In the dirt tray of a pool cleaner, a hinged inlet flap lies with its pivots in open-topped cradles. This part closes one cradle so that the pivot can't lift out. Take the top of the neighbouring boss as datum: it is 6 mm across, with a cored 2.3 mm hole. The cradle's top is level with it, 8 mm wide, and runs from 6.8 to 9.3 mm from the boss's axis. The 3.9 mm pivot lies 0.35 mm below that level and ends 6 mm from the axis. The flap's end face swings past at 10 mm. Suction can lift each pivot with about 4 N. It stays in chlorinated water, and 120,000 are needed a year.

One 2.9 mm thread-forming screw in the boss is enough, if the plate can't turn about it. So the keeper is a flat ASA moulding, 13.9 x 12.4 x 2 mm, with a 3.3 mm hole and two lugs that reach 2.5 mm down on either side of the cradle. They leave 0.3 mm to each side, so it drops on by hand.

The plate ends 9.4 mm from the screw. That covers the cradle and leaves 0.6 mm to the moving flap. Its flat underside keeps the pivot's 0.35 mm of play, so the flap stays free when sand gets in.

The 4 N act about 5 mm beyond the screw's head: 20 N mm on a section of 8.3 mm³ is 2.4 MPa. All the detail lies on one side of the underside or the other, so a plain two-part mould makes it.

The part in CadQuery (millimetres):

```python
"""Flap keeper. Lies on a cradle and its boss; the two lugs keep it from turning."""

import cadquery as cq

DRAFT = 1
INLET_HALF = 54
KEEPER_Y = 64
CLEAR_D = 3.3

inner = INLET_HALF + 0.6 - KEEPER_Y

outline = cq.Sketch().rect(12.4, 4.5 - inner).vertices().fillet(1)
plate = (
    cq.Workplane("XY", origin=(0, (inner + 4.5) / 2, 0))
    .placeSketch(outline)
    .extrude(2, taper=DRAFT)
)

lugs = (
    cq.Workplane("XY", origin=(0, inner + 2.8, 0.5))
    .pushPoints([(5.15, 0), (-5.15, 0)])
    .rect(1.7, 4.4)
    .extrude(-3, taper=DRAFT)
)

screw_hole = cq.Workplane("XY", origin=(0, 0, -1)).circle(CLEAR_D / 2).extrude(4)

result = plate.union(lugs).cut(screw_hole)
```
